Meat for a bench grinder is laid in this tray and swept by hand into a round throat.

Datum: the throat's centre, on the floor's underside.
- A spout, 76 mm outside and 73 mm inside, is joined below the throat and carries the tray on the machine.
- A support bracket is joined under the floor, 188 mm behind.
- A hand guard stands over the throat. Two M4 screws, 25 mm apart, hold it to one long side wall, 45.5 mm up, and its leg rests on the floor 72 mm to the other side.
- It holds 4 kg of meat. A 200 N push on the guard puts about 120 N on the leg.
- At most 290 mm wide.
- Bare hands, hot alkaline washing, no corners that keep meat.
- 3,000 a year.

Hands and a brush must reach every corner, so I want no seams inside. The tray is deep drawn from 1 mm 304 sheet. At 3,000 a year one draw tool is worth having; a folded tray would mean four corner welds to grind and polish on each.

Drawing sets the shape: walls that lean out by 5 degrees, corners of 45 mm and a floor radius of about 18 mm, which also leaves nothing for meat to stick in. The floor measures 373 × 221 mm and the walls rise 63 mm, about 5 litres to the rim; 4 kg of meat fills less than 4. Most of the floor lies behind the throat, over the bracket.

The rim is rolled outward, which makes the thin edge stiff and turns it away from hands inside the tray. But the roll stops just short of half a turn, so the cut edge faces down in the open, where fingers lift the tray. Left square it could cut them, so after trimming it is deburred and both its corners are rounded to 0.3 mm. Over the rim the tray is 247 mm wide. The 73 mm throat matches the spout's bore. It and the guard's two 4.5 mm holes are pierced after drawing, which would otherwise pull them out of shape.

CAD program (CadQuery, mm):

```python
"""Tray."""

from math import cos, radians, sin, tan
import cadquery as cq

TRAY_T = 1
TRAY_L, TRAY_W, TRAY_H, TRAY_SHIFT = 373, 221, 63, -88  # walls at the floor
TRAY_CORNER, TRAY_R, TRAY_DRAFT, RIM_R, RIM_TURN = 45, 18, 5, 3.6, 168
RIM_EDGE_R = 0.3  # fingers lift the tray by this edge
SPOUT_D = 76
SPOUT_WALL = 1.5
THROAT_D = SPOUT_D - 2 * SPOUT_WALL
GUARD_SCREWS = 25
GUARD_SCREW_Z = 45.5


def polar(r, angle, about=(0, 0)):
    return about[0] + r * cos(radians(angle)), about[1] + r * sin(radians(angle))


def tray_wall(z):
    """Half the tray's width inside, at height z."""
    return TRAY_W / 2 + (z - TRAY_T / 2) * tan(radians(TRAY_DRAFT)) - TRAY_T / 2 / cos(radians(TRAY_DRAFT))


def tray_shell():
    """Floor, walls and rolled rim."""
    flat, rise = TRAY_R + 4, TRAY_H - TRAY_T / 2 - RIM_R * (1 - sin(radians(TRAY_DRAFT))) - TRAY_T / 2
    length, width, corner = TRAY_L - 2 * flat, TRAY_W - 2 * flat, TRAY_CORNER - flat
    start_x = TRAY_SHIFT - length / 2 + corner

    floor = (
        cq.Workplane("XY")
        .moveTo(start_x, width / 2)
        .hLine(length - 2 * corner)
        .tangentArcPoint((corner, -corner))
        .vLine(-(width - 2 * corner))
        .tangentArcPoint((-corner, -corner))
        .hLine(-(length - 2 * corner))
        .tangentArcPoint((-corner, corner))
        .vLine(width - 2 * corner)
        .tangentArcPoint((corner, corner))
        .close()
    )

    # centres of the bend at the floor and of the rolled rim
    bend = (TRAY_W / 2 - TRAY_R * tan(radians((90 - TRAY_DRAFT) / 2)), TRAY_T / 2 + TRAY_R)
    wall_top = (TRAY_W / 2 + rise * tan(radians(TRAY_DRAFT)), TRAY_T / 2 + rise)
    rim = polar(RIM_R, -TRAY_DRAFT, wall_top)
    rim_start = 180 - TRAY_DRAFT
    rim_end = rim_start - RIM_TURN
    rim_mid = (rim_start + rim_end) / 2
    bend_mid = (-90 - TRAY_DRAFT) / 2
    edge_z = polar(RIM_R, rim_end, rim)[1] - cos(radians(rim_end))

    def rim_edge(r):
        y, z = polar(r, rim_end, rim)
        return y + (z - edge_z) * tan(radians(rim_end)), edge_z  # the edge is trimmed level

    bend_out, bend_in = TRAY_R + TRAY_T / 2, TRAY_R - TRAY_T / 2
    rim_out, rim_in = RIM_R + TRAY_T / 2, RIM_R - TRAY_T / 2
    walls = (
        cq.Workplane("YZ", origin=(start_x, 0, 0))
        .moveTo(width / 2, 0)
        .lineTo(bend[0], 0)
        .threePointArc(polar(bend_out, bend_mid, bend), polar(bend_out, -TRAY_DRAFT, bend))
        .lineTo(*polar(rim_in, rim_start, rim))
        .threePointArc(polar(rim_in, rim_mid, rim), polar(rim_in, rim_end, rim))
        .lineTo(*rim_edge(rim_in))
        .lineTo(*rim_edge(rim_out))
        .lineTo(*polar(rim_out, rim_end, rim))
        .threePointArc(polar(rim_out, rim_mid, rim), polar(rim_out, rim_start, rim))
        .lineTo(*polar(bend_in, -TRAY_DRAFT, bend))
        .threePointArc(polar(bend_in, bend_mid, bend), (bend[0], TRAY_T))
        .lineTo(width / 2, TRAY_T)
        .close()
        .sweep(floor)
    )
    shell = floor.extrude(TRAY_T).union(walls)
    return shell.faces("-Z").faces(">Z").edges().fillet(RIM_EDGE_R)  # both corners of the rim's cut edge


GUARD_SEATS = cq.Plane(
    origin=(0, tray_wall(GUARD_SCREW_Z), GUARD_SCREW_Z),
    xDir=(1, 0, 0),
    normal=(0, *polar(1, -TRAY_DRAFT)),
)

throat = cq.Workplane("XY").circle(THROAT_D / 2).extrude(TRAY_T)
guard_holes = (
    cq.Workplane(GUARD_SEATS)
    .workplane(offset=-1)
    .pushPoints([(-GUARD_SCREWS / 2, 0), (GUARD_SCREWS / 2, 0)])
    .circle(4.5 / 2)
    .extrude(3)
)

tray = tray_shell().cut(throat).cut(guard_holes)

result = tray
```
